When a robotic mower parks, a sprung jaw in its dock grips this conductor and passes 2.5 A to the battery. The jaw takes a thickness of 1.5 mm and closes anywhere along 75 mm of length. The part stands on edge on a plastic rail, 84 mm long, whose outer face is the datum. The rail has three slots, 6.22 x 1.5 mm, at its middle and 33 mm to each side. Its face is 3 mm thick, and the rail is hollow behind the slots. The middle slot leads on through the mower's wall, whose inside lies 11.6 mm below the datum, to a soldered lead. The contact must stay put through daily docking, rain and wet grass. Each mower has two: 120,000 a year.

The jaw fixes the thickness, so the whole contact is a flat blank from 1.5 mm brass strip, with no bends. Brass conducts and solders well, and 5 µm of nickel keeps the rubbing surface from tarnishing.

The exposed blade is 84 mm long and stands 6.5 mm out of the rail. Its outer corners have a 3 mm radius, which leads it into the jaw.

Three legs, 6.3 mm wide, press into the slots. The outer two are 7 mm long and have barbs that start 3.15 mm down. They stand out by 0.3 mm on each side behind the 3 mm face, and hold the contact against the jaw's pull. The middle leg is plain and 19 mm long. It ends 7.4 mm inside the mower's wall, where the lead is soldered. At 1.5 x 6.3 = 9.5 mm² its section carries 2.5 A with hardly any heating.

The model, in CadQuery:

```python
"""Charging contact."""

import cadquery as cq

RAIL_L = 84
STRIP_T, STRIP_W, STRIP_LEGS, STRIP_TAB = 1.5, 6.5, 33, 6.3

# The contact in the flat: two barbed legs catch under the rail's face, and the lead is soldered to the middle one.
w = STRIP_TAB / 2
barbed = (
    cq.Workplane("XY")
    .polyline([
        (-w, 0), (-w, -3.15), (-w - 0.3, -3.15), (-w + 0.5, -7),
        (w - 0.5, -7), (w + 0.3, -3.15), (w, -3.15), (w, 0),
    ])
    .close()
    .extrude(STRIP_T)
)
plain = (
    cq.Workplane("XY")
    .center(0, -19 / 2)
    .rect(STRIP_TAB, 19)
    .extrude(STRIP_T)
    .edges("|Z and <Y")
    .fillet(1)
)

strip = (
    cq.Workplane("XY")
    .box(RAIL_L, STRIP_W, STRIP_T, centered=(True, False, False))
    .edges("|Z and >Y")
    .fillet(3)
    .edges("|Z and <Y")
    .fillet(1)
    .union(plain)
    .union(barbed.translate((-STRIP_LEGS, 0, 0)))
    .union(barbed.translate((STRIP_LEGS, 0, 0)))
)

result = strip
```
